- One of two upright plates that take a tractor's top link on a mounted plough. 600 a year.
- Datum: the axis of a 42.4 mm cross tube that passes through the plate and is welded to it.
- Top-link pin: 19 mm, at 16 mm forward and 316 mm up. A second position is 57 mm lower.
- A brace is pinned by an M16 bolt at 8 mm back and 193 mm up. It runs rearward between the two plates.
- The loose link pin needs a place to be stowed.
- Top link pushes back with 7.1 kN on the pair in the upper hole, 8.1 kN in the lower. The brace answers with about 12 kN.
- Exposed to weather and soil.

The plate is a lever on the cross tube, pushed at its top and held by the brace. It bends most at the brace hole: 3.55 kN × 123 mm = 437 N m. There it is about 86 mm wide, and in 9.53 mm S355 the stress is about 37 MPa.

I laser-cut it, because the outline then costs nothing extra. The foot is rounded about the cross tube, and the top widens rearward to hold a third 19.48 mm hole. That hole only stows the pin, as the brace leaves no room for a link there.

The cross-tube hole is 43.2 mm, 0.8 mm over the tube, so the plate threads on before welding. Its centre is 0.4 mm low, so the plate hangs in its right place on the tube.

The brace hole is 16.27 mm, because its bolt works as a pin. It is cut undersize and drilled in line after welding, like the link holes.

The model, in OpenSCAD:

```openscad
// Mast plate. x runs rearward and y up from the axis of the plough's toolbar; the cross tube's axis is at CROSS_AT.

$fn = 96;

MEDIUM = 9.53;
CLOSE_M16 = 16.27;
UPPER_HOLE = 19.48;
CROSS_D = 42.4;
CROSS_AT = [-436, 10];
CROSS_PLAY = 0.8;
UPPER_HOLES = [[-452, 326], [-452, 269], [-352, 250]];  // a low mast: the top hole is 430 above the pins of the tractor's lower links, where the standard has 460; the rear hole only stows the pin
MAST_HOLE = [-428, 203];
// x, y, corner radius
MAST_OUTLINE = [[-470, -24, 33], [-402, -24, 33], [-380, 214, 14], [-312, 220, 20], [-300, 298, 26],
                [-479, 362, 28], [-479, 262, 40], [-467, 238, 40]];
CROSS_HOLE = [CROSS_AT[0], CROSS_AT[1] - CROSS_PLAY / 2];  // the plates hang on the tube for welding

eps = 0.01;

function xy(p) = [p[0], p[1]];
function unit(v) = v / norm(v);

// Arc of radius r that rounds the corner at p between its neighbours a and b
function corner_arc(a, p, b, r) =
    let (
        d1 = unit(p - a),
        d2 = unit(b - p),
        turn = atan2(d1[0] * d2[1] - d1[1] * d2[0], d1 * d2),
        inward = unit(d2 - d1),
        centre = p + inward * r / cos(turn / 2),
        middle = atan2(-inward[1], -inward[0]),
        steps = ceil($fn * abs(turn) / 360)
    )
    [for (i = [0 : steps])
        let (angle = middle + turn * (i / steps - 0.5))
        centre + r * [cos(angle), sin(angle)]];

module rounded_polygon(corners) {
    n = len(corners);
    polygon([
        for (i = [0 : n - 1])
            each corner_arc(xy(corners[(i + n - 1) % n]), xy(corners[i]),
                            xy(corners[(i + 1) % n]), corners[i][2])
    ]);
}

module hole(at, d) {
    translate([at[0], at[1], -eps])
        cylinder(d = d, h = MEDIUM + 2 * eps);
}

module plate() {
    difference() {
        linear_extrude(height = MEDIUM)
            rounded_polygon(MAST_OUTLINE);

        for (at = UPPER_HOLES)
            hole(at, UPPER_HOLE);
        hole(MAST_HOLE, CLOSE_M16);
        hole(CROSS_HOLE, CROSS_D + CROSS_PLAY);
    }
}

plate();
```
